- Closes the rear of a music box's drum, carries it on its axle, and takes the drive forward only.
- Datum: the drum's axis; z to the rear, in mm.
- Shell: 13 outside, 11.4 inside, rear edge at z = 9.5 with a notch 3 wide and 0.8 deep. Its seam is open and must be held shut.
- Axle: a steel pin 2.5 x 22, ending at z = 17.2, which turns with the drum.
- Gear wheel: runs loose on the axle, front face at z = 10.5, with 0.03 of end float. Two opposite pawls reach from it to z = -4.9. Their outer faces lie 3.82 from the axis at the tips, where they are 0.8 thick and 2.2 wide. Forward is anticlockwise, seen from the rear; the pawls push with their leading edges, which at the tips lie 1.66 ahead of a centre line square to the outer faces. At the wheel the pawls are 1.1 thick and 3.6 wide, and their corners lie up to 4.36 from the axis. They can flex inward by 0.4.
- The front end's plug reaches back to z = -6.6.
- Drive: about 20 N·mm.
- 100,000 a year.

The pawls decide the form. They reach 15 mm into the drum, so this end is a deep cup with the ratchet at its bottom. It has 14 teeth, an even number, so both opposite pawls seat together. The steps are about 0.4 mm high, within what the pawls can flex. At 20 N·mm each pawl pushes with about 2.7 N at 3.7 mm. A cone above the teeth leads the pawls in.

It is moulded in black acetal, which slides well under clicking pawls, and moulded round the axle, so nothing has to be pressed in line. A 4.4 mm spindle grips the pin over 15 mm and ends 0.03 mm short of the wheel.

At the rim, a 12.9 mm lip squeezes the shell's seam shut, and six ribs press the wall out against it. A lug 2.8 mm wide sits in the notch and carries the drive. The cup's floor ends at z = -6.4, clear of the front plug.

The model, in FreeCAD:

```python
"""Drum end. A cup that reaches down the shell: the ratchet lies at its bottom, and a spindle on its floor holds the axle."""

from math import radians, tan

import FreeCAD as App
import Part
from FreeCAD import Vector

SHELL_D = 13
RIM_Y = 8.6
SHELL_T = 0.8
KEY_W, KEY_L, KEY_PLAY = 3, 0.8, 0.2
CAP_D = 14.6
CAP_T = 1.7
RIM_BACK = RIM_Y + CAP_T
LIP_L, PLUG_D, PLUG_L, PLASTIC_WALL, PLASTIC_R = 0.9, 10.8, 2, 1.2, 0.5
RIBS, RIB_D, PRESS = 6, 0.8, 0.1  # lip and ribs are each PRESS tight on the shell
AXLE_D, AXLE_L, AXLE_CHAMFER, AXLE_END = 2.5, 22, 0.25, 17.2  # ISO 2338 2.5 h8 x 22, moulded into the drum end
SPINDLE_D = 4.4
END_FLOAT = 0.03  # between the spindle's end and the wheel
CUP_D, CUP_FLOOR_Y, FINE_DRAFT = 9, -5.2, 0.5
RATCHET_TEETH, RATCHET_L, RATCHET_LEAD, RATCHET_W, RATCHET_ROOT = 14, 2.4, 0.8, 2.6, (3.9, 1.7)
FLANGE_GAP = 0.2
FLANGE_Y = RIM_BACK + FLANGE_GAP
EDGE_BREAK = 0.2

Z_AXIS = Vector(0, 0, 1)


def rings(shape, z):
    """The full circles of a shape at height z."""
    return [e for e in shape.Edges if e.isClosed() and abs(e.CenterOfMass.z - z) < 1e-5]


def drafted_pin(d, length, z):
    """A round pin that stands on z and narrows upwards by FINE_DRAFT."""
    return Part.makeCone(d / 2, d / 2 - length * tan(radians(FINE_DRAFT)), length, Vector(0, 0, z))


def drum_rim(plug_l):
    """A flange under z = 0. Its lip centres the shell and shuts the seam; ribs on the plug press the wall into the lip."""
    rib_x = (SHELL_D + PRESS - RIB_D) / 2 - SHELL_T
    rib = Part.makeCylinder(RIB_D / 2, LIP_L + PLUG_L - PLASTIC_R, Vector(rib_x, 0, -LIP_L))
    rib = rib.makeChamfer(EDGE_BREAK, rings(rib, PLUG_L - PLASTIC_R))
    ribs = [rib.rotated(Vector(), Z_AXIS, (i + 0.5) * 360 / RIBS) for i in range(RIBS)]

    plug = drafted_pin(PLUG_D, LIP_L + plug_l, -LIP_L)
    plug = plug.makeFillet(PLASTIC_R, rings(plug, plug_l))

    recess = Part.makeCylinder((SHELL_D - PRESS) / 2, LIP_L, Vector(0, 0, -LIP_L))
    cap = Part.makeCylinder(CAP_D / 2, CAP_T, Vector(0, 0, -CAP_T)).cut(recess)
    cap = cap.makeChamfer(PRESS, [min(rings(cap, 0), key=lambda e: e.Curve.Radius)])
    cap = cap.makeFillet(EDGE_BREAK, rings(cap, -CAP_T))
    return cap.fuse(plug).multiFuse(ribs).removeSplitter()


def make_axle():
    axle = Part.makeCylinder(AXLE_D / 2, AXLE_L)
    return axle.makeChamfer(AXLE_CHAMFER, rings(axle, 0) + rings(axle, AXLE_L))


mouth = CUP_FLOOR_Y + RATCHET_L + RATCHET_LEAD
mouth_r = CUP_D / 2 - (RIM_BACK - mouth) * tan(radians(FINE_DRAFT))

lead = Part.makeCone(
    mouth_r - RATCHET_LEAD, mouth_r, RATCHET_LEAD, Vector(0, 0, mouth - RATCHET_LEAD)
)  # leads the pawls in
cup = Part.makeCone(mouth_r, CUP_D / 2, RIM_BACK - mouth, Vector(0, 0, mouth)).fuse(lead)

root_x, root_y = RATCHET_ROOT
notch = Part.makeBox(root_x, RATCHET_W, mouth - CUP_FLOOR_Y, Vector(0, root_y - RATCHET_W, CUP_FLOOR_Y))
ratchet = notch
for i in range(1, RATCHET_TEETH):
    ratchet = ratchet.fuse(notch.rotated(Vector(), Z_AXIS, i * 360 / RATCHET_TEETH)).removeSplitter()

spindle = drafted_pin(SPINDLE_D, FLANGE_Y - END_FLOAT - CUP_FLOOR_Y, CUP_FLOOR_Y)

# key for the shell's notch
key_x, key_y, key_z = 2 * SHELL_T + KEY_PLAY, KEY_W - KEY_PLAY, KEY_L - KEY_PLAY
key = Part.makeBox(
    key_x, key_y, key_z, Vector((SHELL_D - SHELL_T - key_x) / 2, -key_y / 2, RIM_Y + LIP_L - key_z)
)

drum = drum_rim(RIM_Y - CUP_FLOOR_Y + PLASTIC_WALL)
drum = drum.rotated(Vector(), Vector(1, 0, 0), 180).translated(Vector(0, 0, RIM_Y))
drum = drum.cut(cup).cut(ratchet).fuse(spindle).removeSplitter()

floor_centre = Vector(0, 0, CUP_FLOOR_Y)
spindle_foot = min(drum.Edges, key=lambda e: e.CenterOfMass.distanceToPoint(floor_centre))
drum = drum.makeFillet(PLASTIC_R, [spindle_foot])

result = drum.cut(make_axle().translated(Vector(0, 0, AXLE_END - AXLE_L))).fuse(key).removeSplitter()
Part.show(result)
```
